A nylon prosthetic hand has to screw onto the steel stud of a wrist unit. This part sits inside the hand's collar and takes the stud. Heights are from the wrist unit's face.

- Stud: 1/2-20 UNF, up to 10 mm long.
- Collar: bore 35.2 mm, with a floor at 11 mm; its rim ends at 0.3 mm and must not touch the wrist unit.
- Five M2 screws come in radially at 5.4 mm: at 0°, ±36° and ±135° from the middle of the palm side. They reach 3.6 mm inside the bore.
- At the back, opposite 0°, the collar has a key 15 mm wide, from 2.5 mm up to the floor, starting 14 mm from the axis. Eight wires come out of its inner face and go up.
- Bending of 4 N m from a carried bag.
- As light as possible; sweat; 150 a year.

Thread, rim and seat are all round one axis, so the part is turned. In 6061-T6 it weighs about 22 g; steel would make it about 65 g. It is anodised against sweat.

It fills the collar: 35 mm across and 11 mm high. Seated on the floor, its face stands 0.3 mm beyond the nylon rim, so metal meets the wrist unit. The thread runs right through and takes the stud's full 10 mm.

A notch at the back, 15.4 mm wide, takes the key, which sets the angle and carries the twist. It starts 10 mm from the axis, 4 mm before the key, to leave the wires a way up, and its floor is 1.2 mm thick.

The M2 holes are tapped 4.2 mm deep. With a bag pulling toward the palm, the back pair holds the collar down 30 mm from the far edge: 4 N m makes 67 N a screw, or 37 MPa of shear in its 1.51 mm core.

The part in CadQuery (millimetres):

```python
"""Wrist adapter."""

import cadquery as cq

SEAT = 0.2  # a side, round what lies in a printed pocket
LEAD_IN = 0.3
M2_CORE = 1.6
WRIST_SCREW_Z, WRIST_THREAD_DEPTH, WRIST_DRILL_DEPTH = 5.4, 4.2, 5.0
WRIST_SCREW_ANGLE = 36  # from the middle of the palm side
WRIST_BACK_ANGLE = 135  # a pair that holds the collar's back down under a load toward the palm
WRIST_SCREWS = [0, -WRIST_SCREW_ANGLE, WRIST_SCREW_ANGLE, -WRIST_BACK_ANGLE, WRIST_BACK_ANGLE]
ADAPTER_D = 35.0
ADAPTER_H = 11.0
STUD_D = 12.7
STUD_CHAMFER = 0.4
KEY_W = 15.0
NOTCH_W, NOTCH_Y, NOTCH_FLOOR, NOTCH_R = KEY_W + 2 * SEAT, 10.0, 1.2, 3.5  # in the adapter, for the collar's key and the eight wires

r, bore = ADAPTER_D / 2, STUD_D / 2
adapter = (
    cq.Workplane("XZ")
    .polyline([(bore, STUD_CHAMFER), (bore + STUD_CHAMFER, 0), (r - LEAD_IN, 0), (r, LEAD_IN), (r, ADAPTER_H - 0.5), (r - 0.5, ADAPTER_H), (bore, ADAPTER_H)])
    .close()
    .revolve(360, (0, 0, 0), (0, 1, 0))
)
notch = (
    cq.Workplane("XY", origin=(0, NOTCH_Y, NOTCH_FLOOR))
    .box(NOTCH_W, r, ADAPTER_H, centered=(True, False, False))
    .edges("|Z")
    .fillet(NOTCH_R)
)
adapter = adapter.cut(notch)

screw = (
    cq.Workplane("XZ", origin=(0, -r, WRIST_SCREW_Z))
    .circle(1)  # M2
    .extrude(-WRIST_THREAD_DEPTH)
    .moveTo(0, 0)
    .circle(M2_CORE / 2)
    .extrude(-WRIST_DRILL_DEPTH)
)
for angle in WRIST_SCREWS:
    adapter = adapter.cut(screw.rotate((0, 0, 0), (0, 0, 1), angle))

result = adapter
```
